In the tilting drive of a steel converter, a hardened steel worm must turn a shaft at 1/96 of its speed. The worm has one right-hand thread of 18.9 mm lead with 20-degree flanks, a pitch diameter of 90 mm and an outside diameter of 102 mm. Its axis lies 333.6 mm from the shaft's. The wheel to be designed delivers 1,540 Nm at up to 10 rpm, in oil. It sits on an 89.92 mm shaft with a 25 x 14 x 100 mm key, 9 mm of it sunk in the shaft, between two bush faces 120.6 mm apart that also take its end thrust. The case leaves a radius of 315 mm and a width of 150 mm round the rim. We need six a year.

Against a hardened steel worm I want an unlike metal that runs in, so the wheel is cast in phosphor bronze. One thread and 96 teeth give the ratio, and the centre distance leaves a pitch radius of 288.6 mm. The teeth carry 1,540 / 0.2886 = 5.3 kN.

The rim is 48 mm wide with a throat that wraps the worm, so the teeth touch along a line. Taken on one tooth, the root stress is 5,300 / (48 × 6 × 0.44) = 42 MPa. The outside diameter is 595 mm, which clears the case by 17 mm.

A 30 mm web saves bronze. The hub is 150 mm across and 120 mm long, which leaves 0.3 mm of play at each bush. A tapped M12 hole near its end takes a set screw to fix the wheel on the shaft. Four 8 mm holes in the web clamp it for machining.

The model, in CadQuery:

```python
"""Worm wheel."""

import cadquery as cq
from math import asin, cos, hypot, pi, radians, sin, sqrt, tan

CLAMP_D = 8
STOCK = 4
SHAFT_D = 90
WHEEL_KEY = (25, 14, 100, 9)
WORM_MODULE = 6
WHEEL_TEETH = 96
WORM_D = 90
WORM_BACKLASH = 0.5
LEAD_ANGLE = asin(WORM_MODULE / WORM_D)
LEAD, WHEEL_R = pi * WORM_MODULE / cos(LEAD_ANGLE), WORM_MODULE * WHEEL_TEETH / 2 / cos(LEAD_ANGLE)
WORM_DROP = WHEEL_R + WORM_D / 2
WHEEL_W, WHEEL_RIM_R, WHEEL_WEB, WHEEL_HUB_D, WHEEL_HUB_L, WHEEL_CLAMP_R = 48, 255, 30, 150, 120, 170


def keyed_bore(key, d, length):
    top = keyway_top(key, d)
    keyway = cq.Workplane().box(top, key[0], 2 * length, centered=(False, True, True))
    return cq.Workplane().circle(d / 2).extrude(length, both=True).union(keyway)


def keyway_top(key, d):
    return d / 2 - key[3] + key[1] + 0.4


WHEEL_TIP_R, THROAT_R = WHEEL_R + 1.5 * WORM_MODULE, WORM_D / 2 - WORM_MODULE


def wheel_casting():
    hub, rim, web = WHEEL_HUB_L / 2 + STOCK, WHEEL_W / 2, WHEEL_WEB / 2
    outside = WHEEL_TIP_R + STOCK
    section = (
        cq.Sketch()
        .polygon([(SHAFT_D / 2 - 7, 0), (outside, 0), (outside - 1, rim), (WHEEL_RIM_R + 2, rim), (WHEEL_RIM_R, web),
                  (WHEEL_HUB_D / 2 + 2, web), (WHEEL_HUB_D / 2, hub), (SHAFT_D / 2 - 4, hub), (SHAFT_D / 2 - 7, 0)])
        .vertices(cq.selectors.BoxSelector((0, web - 0.1, -1), (outside, web + 0.1, 1)))
        .fillet(8)
    )
    half = cq.Workplane("XZ").placeSketch(section).revolve(360, (0, 0, 0), (0, 1, 0))
    return half.mirror("XY", union=True)


WHEEL_SCREW = (90, WHEEL_HUB_L / 2 - 15)  # angle and height of the set screw


def wheel_flank(u, z, side):
    """The point of the wheel, at height z, that meets the worm's flank u from the worm's axis."""
    r, rise = hypot(u, z), LEAD / (2 * pi)
    along = side * (LEAD + WORM_BACKLASH - worm_gap(r)) / 2 + rise * asin(z / r)
    slope = -side * tan(radians(20)) * u / r - rise * z / r**2
    contact = (WORM_D / 2 - u) / slope
    x, turn = WORM_DROP - u, (along - contact) / WHEEL_R
    return cq.Vector(x * cos(turn) - contact * sin(turn), x * sin(turn) + contact * cos(turn), z)


def wheel_gap():
    """The gap on +X between two teeth. It wraps the worm, so that they touch along a line."""
    sections = []
    for z in [(WHEEL_W / 2 + 1) * k / 2 for k in range(-2, 3)]:
        deep, shallow = sqrt((WORM_D / 2 + WORM_MODULE) ** 2 - z**2), max(sqrt(THROAT_R**2 - z**2), WORM_DROP - WHEEL_TIP_R) - 0.5
        left, right = ([wheel_flank(u, z, side) for u in (deep, (deep + shallow) / 2, shallow)] for side in (-1, 1))
        flanks = [cq.Edge.makeSpline(points, parameters=[0, 1, 2]) for points in (left[::-1], right)]
        pull = (right[0] - left[0]).Length / 2
        root = cq.Edge.makeBezier(
            [left[0], left[0] + flanks[0].tangentAt(1) * pull, right[0] - flanks[1].tangentAt(0) * pull, right[0]]
        )
        sections.append(cq.Wire.assembleEdges([flanks[0], root, flanks[1], cq.Edge.makeLine(right[-1], left[-1])]))
    return cq.Solid.makeLoft(sections)


def worm_gap(r):
    return LEAD / 2 + WORM_BACKLASH + 2 * (r - WORM_D / 2) * tan(radians(20))


blank = cq.Workplane().circle(WHEEL_TIP_R).extrude(WHEEL_HUB_L / 2, both=True)
throat = cq.Workplane("XZ").moveTo(WORM_DROP, 0).circle(THROAT_R).revolve(360, (0, 0, 0), (0, 1, 0))
clamps = (
    cq.Workplane()
    .polarArray(WHEEL_CLAMP_R, 45, 360, 4)
    .circle(CLAMP_D / 2)
    .extrude(WHEEL_HUB_L, both=True)
)
screw = (
    cq.Workplane("YZ", origin=(WHEEL_HUB_D / 2, 0, WHEEL_SCREW[1]))
    .circle(6)
    .extrude(35, both=True)
    .rotate((0, 0, 0), (0, 0, 1), WHEEL_SCREW[0])
)
gap = wheel_gap()
gaps = (
    cq.Workplane()
    .polarArray(0, 180 / WHEEL_TEETH, 360, WHEEL_TEETH)
    .eachpoint(lambda place: gap.moved(place))
)

result = (
    wheel_casting()
    .intersect(blank)
    .cut(throat)
    .cut(keyed_bore(WHEEL_KEY, SHAFT_D, WHEEL_HUB_L))
    .cut(clamps)
    .cut(screw)
    .cut(gaps)
)
```
